A bearing ring is filled with 12 mm balls through a 14 mm radial hole, and this part closes it. Take the centre of a ball in front of the hole as zero: the ring's ball-side wall is 0.5 mm back and its bore, filled by a spigot, 40 mm back. The ring's track runs across the hole as a pointed arch of 6.35 mm arcs, centred 0.24 mm off both ways, hollowed 0.3 mm on a 160 mm radius, with a furrow of 1.5 mm radius centred 5.1 mm back and curved round the bearing's axis, which lies 125 mm back, and must continue without a step. An upright 1:50 taper pin, thick end up, crosses 26 mm back and is 8.3 mm thick at the hole's axis. It also holds the plug of a second row of balls, 20 mm higher. Grease must not leak into the bore past an 11 x 1.5 mm O-ring. Balls pass unloaded, and the part must come out again for repair. One is needed per bearing, 1,000 a year.

Since balls cross it unloaded, the plug can stay soft. I turn it from 42CrMo4 bar, the ring's own steel.

- **Fit:** 13.97 mm in the 14 mm hole, so it slides in by hand.
- **Length:** from 0.8 to 39.5 mm back, just below the ring's wall at one end and 0.5 mm short of the spigot at the other.
- **Track and taper:** the taper is reamed through the ring and both plugs together, and the track is finished once the pin is in. That leaves no step, but makes ring and plugs a matched set.
- **Seal:** the O-ring groove is 34 mm back, between the pin and the bore, so grease that creeps past the pin is stopped short of the bore. Its 11.6 mm floor squeezes the 1.5 mm cord to 1.2 mm.
- **Removal:** an M5 hole in the bore end takes a puller.
- **Way up:** the taper fits only one way, so a 3 mm notch marks the top and takes a key to turn the plug.

The part in build123d (millimetres):

```python
"""Lower plug."""

from build123d import *

RING_H, STEP = 52, 10                    # the outer ring stands STEP higher than the inner
PITCH_R = 125
MIDDLE = (RING_H + STEP) / 2
BREAK = 0.5
ROW_PITCH = 20
ROWS = {"lower": MIDDLE - ROW_PITCH / 2, "upper": MIDDLE + ROW_PITCH / 2}
BALL_D = 12
TRACK_R, ARCH = 6.35, 0.24               # arc centres lie ARCH off both ways: 45 degree contact, 0.06 axial play
FURROW_R, FURROW_AT = 1.5, 5.1           # grease furrow at the point of the arch
OUTSIDE, INSIDE = 1, -1                  # on which side of the balls a ring lies
RELIEF = 0.3                             # the hardened track has a soft gap at the hole, ground hollow so that balls cross it unloaded
RELIEF_R = {INSIDE: 160, OUTSIDE: 100}   # the hollow's arc: 36 long, it runs out into the hard track at 2 degrees
PLUG_HOLE = 14
PLUG_PLAY = 0.03
PLUG_TIP, PLUG_END = 0.8, 39.5
SEAT_D = 11.6
SEAT_W = 2.2
SEAT_AT = 34
PULLER, PULLER_CORE, PULLER_DEPTH, PULLER_DRILL = 5, 4.2, 5.5, 7     # M5
NOTCH_W, NOTCH_L, NOTCH_FLOOR = 3, 2.5, 3.5      # shows the way up, and takes the key that turns the plug
PIN_D, TAPER = 8, 1 / 50
PIN_AT = 99
PIN_HEAD = RING_H - 0.5
PIN_L, PIN_GRIP = 45, 0.01               # interference when driven home


def arches():
    """The pointed arches round one ball."""
    with BuildSketch() as section:
        Circle(BALL_D)
        for centre in GridLocations(2 * ARCH, 2 * ARCH, 2, 2).local_locations:
            with Locations(centre):
                Circle(TRACK_R, mode=Mode.INTERSECT)
    return section.sketch


def relief_centre(side):
    """How far the relief's axis lies from the bearing's, toward the soft gap."""
    return PITCH_R + side * RELIEF - RELIEF_R[side]


def relief(side):
    """The hollow over a soft gap that lies on +x."""
    with BuildPart() as hollow:
        with BuildSketch(Plane.XZ), Locations((RELIEF_R[side], 0)):
            add(arches())
        revolve(axis=Axis.Z, revolution_arc=30)
    return Pos(relief_centre(side), 0, 0) * Rot(0, 0, -15) * hollow.part


def pin_hole_r(z):
    """Radius of the taper hole at a height in the inner ring."""
    return (PIN_D - PIN_GRIP + (z - PIN_HEAD + PIN_L) * TAPER) / 2


def taper_hole():
    """One cone through ring and plugs, open below for a drift."""
    with BuildPart() as hole, Locations((PIN_AT, 0, RING_H / 2)):
        Cone(pin_hole_r(0), pin_hole_r(RING_H), RING_H)
    return hole.part


row = "lower"

with BuildPart() as plug:
    with BuildSketch(Plane.YZ.offset(-PLUG_END)):
        Circle((PLUG_HOLE - PLUG_PLAY) / 2)
    extrude(amount=PLUG_END - PLUG_TIP)
    chamfer(plug.edges().filter_by(GeomType.CIRCLE), BREAK)
    with BuildSketch(Plane.YZ.offset(-SEAT_AT)):
        Circle(PLUG_HOLE)
        Circle(SEAT_D / 2, mode=Mode.SUBTRACT)
    extrude(amount=SEAT_W / 2, both=True, mode=Mode.SUBTRACT)
    with Locations((-PITCH_R, 0, 0)):
        add(relief(INSIDE), mode=Mode.SUBTRACT)
        Torus(PITCH_R - FURROW_AT, FURROW_R, rotation=(0, 0, 180), mode=Mode.SUBTRACT)
    with Locations((-PITCH_R, 0, -ROWS[row])):
        add(taper_hole(), mode=Mode.SUBTRACT)
    with Locations(-Plane.YZ.offset(-PLUG_END)):
        Hole(PULLER / 2, PULLER_DEPTH)
        Hole(PULLER_CORE / 2, PULLER_DRILL)
    with BuildSketch(Plane.XY.offset(NOTCH_FLOOR)), Locations((-PLUG_END, 0)):
        SlotOverall(2 * NOTCH_L, NOTCH_W)
    extrude(amount=PLUG_HOLE / 2, mode=Mode.SUBTRACT)

result = plug.part
```
